- A wheelchair's leg rest swings by hand on this part and must not lift out of its socket.
- Datum: the socket's upper rim, on its axis. The socket is a steel tube, 19 mm bore, 25 mm outside, 95 mm deep.
- Above: a 22 × 2 mm steel tube of the leg rest crosses the axis, its underside 3 mm above the datum, with a vertical 10 mm hole through both walls.
- Below: a keeper screw, 8 mm shoulder 30 mm long with an 11 mm M6 thread, comes up through a plate whose lower face is 99.8 mm below the datum.
- During assembly another part slides across the axis; keep clear from 72 mm below the datum.
- Load: 500 N down, and about 1.2 kN sideways near the rim.
- Two a year, welded in before coating.

The part is round throughout and gets welded to a mild steel tube, so I turn it from S235.

Its body is 18.7 mm in diameter, 0.3 mm smaller than the socket, which lets it swing freely by hand. That holds only for bare steel: 0.08 mm of powder on both pin and bore would take 4 × 0.08 = 0.32 mm, all of the play. So mask the body and the foot's thread and plug the socket before coating, then grease the pin. A 22 mm collar, 3 mm thick, fills the space under the tube and carries the 500 N on the socket's rim. Above it a 9.9 mm spigot passes through both walls and stands 2 mm proud for plug welding. The sideways 1.2 kN shears the spigot at only about 16 MPa, but bends it harder. Taken 5 mm below the rim, it acts 9 mm from the middle of the tube's lower wall, and 1200 × 9 / 95.3 mm³ gives about 113 MPa, just under half of S235's 235 MPa yield.

The length below the rim is set from two sides. It has to stop above 72 mm to let the other part slide past. At 70.5 mm, the keeper's 30 mm shoulder puts its head at 100.5 mm, 0.7 mm below the plate. So the leg rest turns without binding but cannot lift out. The foot is tapped M6, 15 mm deep, for the keeper's 11 mm thread.

The part in CadQuery (millimetres):

```python
"""Pivot pin. Its collar rests on the socket at z = 0; the spigot is plug-welded into the hanger, and the foot tapped M6 for the keeper pin."""

import cadquery as cq

SOCKET_BORE = 19
SOCKET_Z = (288, 383)
HANGER_D = 22
HANGER_Z = 397
PIVOT_PLAY = 0.3
PIVOT_L = 70.5
PIVOT_SPIGOT_D = 10
PIVOT_THREAD = 15
PIVOT_COLLAR = HANGER_Z - HANGER_D / 2 - SOCKET_Z[1]


def turned(*outline):
    """A body of revolution about z, from its (radius, z) outline."""
    return cq.Workplane("XZ").polyline(outline).close().revolve(360, (0, 0), (0, 1))


r, collar, spigot, top = (SOCKET_BORE - PIVOT_PLAY) / 2, HANGER_D / 2, PIVOT_SPIGOT_D / 2 - 0.05, PIVOT_COLLAR + HANGER_D + 2

result = turned((0, PIVOT_THREAD - PIVOT_L), (3, PIVOT_THREAD - PIVOT_L), (3, -PIVOT_L), (r - 1, -PIVOT_L), (r, 1 - PIVOT_L), (r, 0), (collar, 0), (collar, PIVOT_COLLAR), (spigot, PIVOT_COLLAR), (spigot, top - 0.5), (spigot - 0.5, top), (0, top))
```
